The orbiting scroll of a vacuum pump and its front counterweight leave a couple on the shaft. A second, small weight behind the motor's rotor cancels it.

Requirements, measured from the rotor's rear face:
- Unbalance of 2.3 kg·mm, on the same side of the shaft as the crank pin.
- Shaft 24 mm in diameter, with a key 8 mm wide that stands 3 mm proud, opposite the crank pin.
- The weight fills the 15 mm between the rotor and an M24 shaft nut, 36 mm across flats, and passes on the nut's clamping force.
- The stator's winding surrounds it at 45 mm radius.
- Speed 1,800 rpm, in air.
- 3,000 pumps a year, one weight in each.

Half a disc gives the unbalance and a full hub passes the clamp. With 34 mm outer radius, 19 mm hub radius, 15 mm thickness and steel at 7.0 g/cm³, the moment is ⅔ × (34³ − 19³) × 15 × 7.0e-6 = 2.3 kg·mm. At 1,800 rpm that pulls with 0.0023 × 188.5² = 82 N.

The outline is the same through the whole thickness, so the part can be pressed and sintered in one level, with bore and keyway formed by the tool. At 3,000 a year this saves milling the half disc and broaching the keyway.

The keyway lies opposite the half disc. That puts the mass on the crank pin's side, and the weight can't be keyed on half a turn out. The hub still has 3.2 mm of wall outside the keyway's corners, and at 38 mm across it backs the nut's full width over the flats. The rim stays 11 mm inside the winding.

The model, in OpenSCAD:

```openscad
// Rear weight.

$fn = 192;

ROTOR_SEAT_D = 24;
REAR_WEIGHT = [34, 19, 15];
ROTOR_KEY = [8, 7, 50];
KEY_PROUD = 3;

eps = 0.01;

module keyed_bore(d, width, length) {
    depth = d / 2 + KEY_PROUD + 0.3;
    translate([0, 0, -eps])
        linear_extrude(length + 2 * eps) {
            circle(d = d);
            offset(r = 0.25) offset(delta = -0.25)
                translate([-width / 2, -depth])
                    square([width, depth]);
        }
}

module outline(r, hub, fillet_r = 2) {
    // outer corners, then the inner corners at the hub
    offset(r = fillet_r) offset(delta = -fillet_r)
        offset(r = -fillet_r) offset(delta = fillet_r) {
            intersection() {
                circle(r);
                translate([-r - 1, 0])
                    square([2 * r + 2, r + 1]);
            }
            circle(hub);
        }
}

module weight(r, hub, thick, bore, key_w) {
    difference() {
        linear_extrude(thick)
            outline(r, hub);
        keyed_bore(bore, key_w, thick);
    }
}

weight(REAR_WEIGHT[0], REAR_WEIGHT[1], REAR_WEIGHT[2], ROTOR_SEAT_D, ROTOR_KEY[0]);
```
